The top of a laboratory robot's base needs a cover that keeps spilled liquid off the electronics. Origin: centre of the deck plate's upper face, x to the rear.

- **Deck plate:** 426 mm in diameter, 12 thick.
- **Arm foot:** 200 (x) x 235 mm, corners R6, centred at x = −68. It must stand on the metal. A rubber strip 3 mm wide is squeezed between foot and cover.
- **Side skirts:** upper edge at z = −28, 221 mm from the centre.
- **M5 screws:** three at radius 201, at 60, 180 and 300°.
- **Switches:** two 22 mm panel devices at (−28, 162) and (25, 165). Under them the deck plate has holes of 32 and 50 mm.
- **Cable gland:** M16 at (47, 40).
- **Plate rack:** stands on the cover at (122, 81), turned 25°, with four M4 screws on 60 x 90 mm.

It is wiped with disinfectant. Ten are needed a year.

A shallow cap without joints sheds liquid best, and ten a year don't pay for an injection mould. It is vacuum-formed from ABS with a 2.5 mm wall, and its openings are routed afterwards.

The cap is 445 mm across at its lower edge, so it overhangs the skirts by 1.5 mm a side. It is 30 mm high and ends 0.5 mm above them. Its side leans 3° to leave the form, and the upper edge is rounded to 7 mm.

The foot's opening is 205 x 240 mm. The arm thus stands on the deck plate, not on plastic, and the 2.5 mm gap squeezes the 3 mm strip by a sixth.

The switches have 22.5 mm holes and the gland 16.6. All seven rack and skirt screws pass through 6 mm holes, which leave play for the formed part. The flat top lies on the deck plate, which backs it under the rack.

Bare, these holes would leave 0.5 mm round an M5 and 1 mm round an M4, where a spill can creep under the cover. The three M5 screws, which come out whenever a skirt does, therefore have rubber-faced washers 16 mm across, which lap their holes by 5 mm all round. The four M4 holes are filled with neutral-curing silicone, which spares the metal, as the rack is screwed down.

The model, in build123d:

```python
"""Deck cover. Heights count from the floor: the deck plate's upper face lies at z = 449.5."""

from math import radians, tan
from build123d import *

SIDES = (180, 300, 60)  # where the skirts' screws stand, in degrees; the first is at the front
MAGNET_R = 201
SKIRT_LOCK = (MAGNET_R, 0)
DECK_D, DECK_TOP, DECK_RIM, DECK_WALL, DECK_DRAFT = 445, 452, 30, 2.5, 3
SEAL_GAP = 2.5
GLAND = (16, 1.5, 20)
DECK_FACE = DECK_TOP - DECK_WALL
STOP_AT, MAIN_SWITCH_AT, PANEL_HOLE = (-28, 162), (25, 165), 22.5  # 22 mm panel devices, IEC 60947-5-1
HOTEL_AT = (122, 81)
HOTEL_TURN = 25
HOTEL_SCREWS = (60, 90)
FOOT = (200, 235)
FOOT_X = -68
CAMERA_WAY = (47, 40)
CUT = Mode.SUBTRACT


def grid(dx, dy, about=(0, 0)):
    return [(about[0] + sx * dx / 2, about[1] + sy * dy / 2) for sx in (-1, 1) for sy in (-1, 1)]


def moved(points, place):
    return [tuple((place * Pos(x, y)).position)[:2] for x, y in points]


def around(points, angles):
    return [p for a in angles for p in moved(points, Rot(0, 0, a))]


def face_at(side, at):
    """A place on a face that looks toward side. Its (u, v) are (x, y) on z faces, (y, z) on x faces and (x, z) on y faces."""
    axis, out = side[1], 1 if side[0] == "+" else -1
    turn = {"z": Rot(90 - 90 * out, 0, 0), "x": Rot(0, 90 * out, 0), "y": Rot(-90 * out, 0, 0)}[axis]
    return lambda u, v: Pos({"z": (u, v, at), "x": (at, u, v), "y": (u, at, v)}[axis]) * turn


def on(side, at, points):
    return [face_at(side, at)(*p) for p in points]


def polygon(points, plane=Plane.XY):
    return Face(Wire.make_polygon([plane.from_local_coords(p) for p in points]))


def half_section(profile):
    """The section of a round piece, from (diameter, z) corners."""
    return polygon([(d / 2, z) for d, z in profile], Plane.XZ)


def block(x, y, z, r=0, mode=Mode.ADD, along=Axis.Z):
    """A box between the given limits, its edges along one axis rounded."""
    box = Solid.make_box(x[1] - x[0], y[1] - y[0], z[1] - z[0], Plane((x[0], y[0], z[0])))
    add(box.fillet(r, box.edges().filter_by(along)) if r else box, mode=mode)


def span(size, middle=0):
    return middle - size / 2, middle + size / 2


def holes(profile, side, at, points):
    tool = Solid.revolve(half_section([(0, 0), *profile, (0, profile[-1][1])]), 360, Axis.Z)
    add([place * tool for place in on(side, at, points)], mode=CUT)


def drilled(d, depth):
    return [(d, 0), (d, -depth)]


HOTEL = Pos(*HOTEL_AT) * Rot(0, 0, HOTEL_TURN)


def deck_cap(inset, low):
    """The deck cover's shape, inset from its outside, down to the height low."""
    wall = [(DECK_D - 2 * inset - 2 * (z - DECK_TOP + DECK_RIM) * tan(radians(DECK_DRAFT)), z) for z in (low, DECK_TOP - inset)]
    with BuildPart() as cap:
        revolve(half_section([(0, low), *wall, (0, DECK_TOP - inset)]), Axis.Z)
        fillet(cap.edges().filter_by(GeomType.CIRCLE).sort_by(Axis.Z)[-1], 7 - inset)
    return cap.part


def round_foot(grow, z, mode=Mode.ADD):
    block(span(FOOT[0] + 2 * grow, FOOT_X), span(FOOT[1] + 2 * grow), z, 6 + grow, mode)


with BuildPart() as cover:
    add(deck_cap(0, DECK_TOP - DECK_RIM))
    add(deck_cap(DECK_WALL, DECK_TOP - DECK_RIM - 1), mode=CUT)
    round_foot(SEAL_GAP, (DECK_FACE - 1, DECK_TOP), CUT)
    holes(drilled(PANEL_HOLE, 3), "+z", DECK_TOP, [STOP_AT, MAIN_SWITCH_AT])
    holes(drilled(6, 3), "+z", DECK_TOP, moved(grid(*HOTEL_SCREWS), HOTEL) + around([SKIRT_LOCK], SIDES))  # silicone seals the rack's screws, rubber-faced washers the skirts'
    holes(drilled(GLAND[0] + 0.6, 3), "+z", DECK_TOP, [CAMERA_WAY])

result = cover.part
```
